Please design the clear disc that closes a vacuum viewport. It must pass at least 80% of the light from 220 nm through the visible, and hold 1 bar of air on its upper face against vacuum below. It is also baked at 200 °C, without that load, and chilled to -100 °C.

It lies in a thin metal cup. Measured from the cup's seat, the flat runs from 41.1 to 43.0 mm diameter at height 0. From there a 45° cone rises to the cup's 44.2 mm bore. Lead-silver solder, melted in vacuum without flux at up to 320 °C, fills the gap round the edge; keep 0.3 to 0.9 mm between edge and bore wherever the disc settles. The cup's rim will be cut to your thickness. A guard collar ends 6.7 mm above the seat; stay at least 2 mm below its top.

The yearly need is 400. We have no thin-film coating plant.

Light at 220 nm rules out borosilicate, so this is synthetic, UV-grade quartz glass. With two bare polished faces it passes about 91%.

Thickness follows from the air load. Simply supported, a 43 mm disc of 3.2 mm sees 1.19 × 0.1 MPa × 21.5² ÷ 3.2² = 5.4 MPa of tension, under half of the 12 MPa I allow for lasting load. At 2 mm it would be 13.8 MPa. The top face stays 3.5 mm below the collar's.

The 43 mm diameter leaves 0.6 mm for solder each side. The cone stops the disc after 0.2 mm of drift, so the gap stays between 0.4 and 0.8 mm. Chamfers of 0.2 mm on both edges prevent chipping and clear the foot of the cone.

The disc is cut from plate, ground, edged, lapped and polished. Solder doesn't wet glass, so fritted silver is fired onto the edge, with faces and chamfers masked.

CAD program (FreeCAD, mm):

```python
"""Window."""

import FreeCAD as App
import Part
from FreeCAD import Vector

DISC_D, DISC_T = 43, 3.2
DISC_CHAMFER = 0.2

disc = Part.makeCylinder(DISC_D / 2, DISC_T)
rims = [e for e in disc.Edges if isinstance(e.Curve, Part.Circle)]
window = disc.makeChamfer(DISC_CHAMFER, rims)

result = window
Part.show(result)
```
